A 50 kg drone stands on four legs, two of them at the rear, so 120 of these are needed a year. The leg bolts up under a wooden block whose lower face is 291 mm above the floor. The block is 44 mm wide fore and aft and reaches 75 mm out from the aircraft's middle plane; its M6 nuts are 22 and 58 mm out. The foot should stand at least 300 mm out, for a steady stance, and a shoe covers the leg's end, whose outer corner is 7 mm above the floor. In a hard landing the foot takes 400 N upward. Grass, mud and rain are normal.

One strip, cut by laser and bent twice, makes the whole leg without a joint. The foot lands 351 mm out, so the lever from the block's edge is 276 mm. In a section of 44 x 6 mm, 400 N × 276 mm / 264 mm³ gives 418 MPa. Aluminium 7075-T6 yields near 500 MPa; 6061 would stay bent.

That temper cracks in tight bends. Both have a 48 mm inside radius, eight times the thickness, which is about what handbooks ask for in 6 mm sheet. A radius of 36 mm, six times, would be 12 mm too small, and the leg could crack there. The bends turn 34° and 28°: the thigh carries the foot outward, and the steeper shin makes up the height.

The strip keeps the block's full 44 mm width down to the second bend, then narrows to 26 mm at the toe, where the bending moment runs out. Two 6.6 mm holes take the bolts. Paint protects it.

The model, in OpenSCAD:

```openscad
// Rear leg. z = 0 lies 38 mm above the floor, and y = 0 on the aircraft's middle plane.

$fn = 96;

FLOOR = -38;
LEG_TOP = 253;
LEG_BOLTS = [22, 58];
LEG_WIDE = 44;
LEG_TOE = 26;
LEG_THICK = 6;
LEG_RADIUS = 48;        // the radius is inside the bends: eight times the thickness, against cracks
LEG_BENDS = [34, 28];
LEG_FLAT = [10, 80];
LEG_THIGH = 165;
eps = 0.1;

// Directions and points are [y, z]; angles turn down from +y.
function way(a) = [cos(a), -sin(a)];
function arc(centre, r, from, to) =
    [for (i = [0 : abs(to - from)]) centre + r * way(from + i * sign(to - from) - 90)];

// Along the leg's outer face: the ends of its flat, first bend, thigh, second bend and shin.
first = LEG_BENDS[0];
total = LEG_BENDS[0] + LEG_BENDS[1];
half = LEG_WIDE / 2;
radius = LEG_RADIUS + LEG_THICK;

start = [LEG_FLAT[0], LEG_TOP];
flat = [LEG_FLAT[1], LEG_TOP];
hip_centre = flat + radius * way(90);
thigh = hip_centre + radius * way(first - 90);
knee = thigh + LEG_THIGH * way(first);
knee_centre = knee + radius * way(first + 90);
shin = knee_centre + radius * way(total - 90);
shin_length = (shin[1] - FLOOR - 7) / sin(total);
toe = shin + shin_length * way(total);

module side_profile() {
    polygon(concat(
        [start],
        arc(hip_centre, radius, 0, first),
        arc(knee_centre, radius, first, total),
        [toe, toe + LEG_THICK * way(total + 90)],
        arc(knee_centre, LEG_RADIUS, total, first),
        arc(hip_centre, LEG_RADIUS, first, 0),
        [start + LEG_THICK * way(90)]
    ));
}

// What the shin's taper takes off the +x side, in the plane of its outer face.
module taper_cut() {
    slope = (half - LEG_TOE / 2) / shin_length;
    translate([0, 0, -LEG_THICK - eps])
        linear_extrude(LEG_THICK + 2 * eps)
            polygon([
                [half + slope, -1],
                [half + 1, -1],
                [half + 1, shin_length + 1],
                [LEG_TOE / 2 - slope, shin_length + 1]
            ]);
}

module leg() {
    difference() {
        rotate([90, 0, 90])
            linear_extrude(LEG_WIDE, center = true)
                side_profile();

        translate([0, shin[0], shin[1]])
            rotate([-total, 0, 0]) {
                taper_cut();
                mirror([1, 0, 0]) taper_cut();
            }

        for (y = LEG_BOLTS)
            translate([0, y, LEG_TOP - 7])
                cylinder(d = 6.6, h = 8);
    }
}

leg();
```
